A gripper lifts plastic wafer boxes by a handle recess in each side, 8 mm deep with a flat roof 84 mm long, below which one end slopes away, and this part is what enters the recess. It sits on the inside of an aluminium finger, 14 mm thick, with two M4 threads 56 mm apart; from the box's middle, the finger's face moves between 156 mm (open) and 126 mm (shut), the recess floor is at 96, and the box's rim sticks out to 115.5. Each pad carries 50 N under the roof, must not let the box slide along the jaws, and must neither scratch it nor shed grit in a clean room. 200 a year.

The travel fixes how far the pad must stand out. Less than 30 mm would never touch the recess floor, and more than 40.5 would hit the rim when open. At 32 mm it touches with 2 mm of stroke left and clears the rim by 8.5.

Its length of 83 mm fills the recess under the 84 mm roof, so the box can shift by only about 2 mm in all. The two ends are bevelled by 3 mm at the front, so that a slightly misplaced jaw still finds its way in. The pad is 20 mm high. The roof rests on its top over 8 mm of depth, and 50 N is nothing there.

Acetal is smooth, wears little and is softer than a metal finger. It is milled from a block. Two M4 screws sit in 8 mm counterbores 24 mm deep, so their heads stay far from the box and 8 mm of plastic is clamped.

The part in CadQuery (millimetres):

```python
"""Jaw pad. Fills the length of the box's handle recess, so the box can't slide along the jaws.

Drawn from the finger's face: z points to the box, x runs along the finger, and y is the height.
"""

import cadquery as cq

HANDLE_X = (-62, 22)
JAW_PAD = (20, 32, HANDLE_X[1] - HANDLE_X[0] - 1)
PAD_LEAD = 3
PAD_SCREW = 28
PAD_GRIP = 8
CLEARANCE = {2.5: 2.9, 3: 3.4, 4: 4.5, 5: 5.5, 6: 6.6, 8: 9, 10: 11, 12: 13.5}

high, thick, long = JAW_PAD

# The side view, with the lead at both ends of the box's face
profile = (
    cq.Workplane("XZ")
    .polyline([
        (-long / 2, 0),
        (long / 2, 0),
        (long / 2, thick - PAD_LEAD),
        (long / 2 - PAD_LEAD, thick),
        (-long / 2 + PAD_LEAD, thick),
        (-long / 2, thick - PAD_LEAD),
    ])
    .close()
    .extrude(high, both=True)
)

pad = (
    cq.Workplane("XY")
    .rect(long, high)
    .extrude(thick)
    .edges("|Z")
    .fillet(2)
    .intersect(profile)
)

# Counterbored screw holes from the box's side
result = (
    pad.faces(">Z")
    .workplane(origin=(0, 0, thick))
    .pushPoints([(PAD_SCREW, 0), (-PAD_SCREW, 0)])
    .cboreHole(CLEARANCE[4], 8, thick - PAD_GRIP)
)
```
